Two ball bearings carry a robot's rear track wheel on a fixed 12 mm axle. Something must keep their inner rings apart while an end screw clamps them.

- The bearings are 12 x 24 x 6 mm. Their inner rings are about 15.8 mm across at the face.
- In the hub, the shoulders between the outer rings are 15.9 mm apart.
- Clamping must not press the balls sideways.
- Allow 4 kN of clamping force.
- 500 a year.

The length matters most. If it were shorter than the hub's 15.9 mm shoulders, the clamp would squeeze the inner rings toward each other and load the balls. I make it 16 mm, which leaves the outer rings 0.1 mm free.

It is a plain tube turned from 6061. The 12.2 mm bore slips over the axle. The 15 mm outside stays within the inner rings' faces, so it can't rub on a seal or an outer ring. All edges are broken by 0.2 mm, so that no burr holds a ring off square. That leaves 43 mm² at the end faces, where 4 kN gives 94 MPa, well within the alloy.

The model, in CadQuery:

```python
"""Idler spacer."""

import cadquery as cq

B6901 = (12, 24, 6)
IDLER_HUB_W, IDLER_HUB_L = 130.5, 29.5

IDLER_BEARINGS_W = (IDLER_HUB_W + 0.5, IDLER_HUB_W + IDLER_HUB_L - 1 - B6901[2])

result = (
    cq.Workplane("XY")
    .circle(7.5)
    .circle(6.1)
    .extrude(IDLER_BEARINGS_W[1] - IDLER_BEARINGS_W[0] - B6901[2])
    .edges("%CIRCLE")
    .chamfer(0.2)
)
```
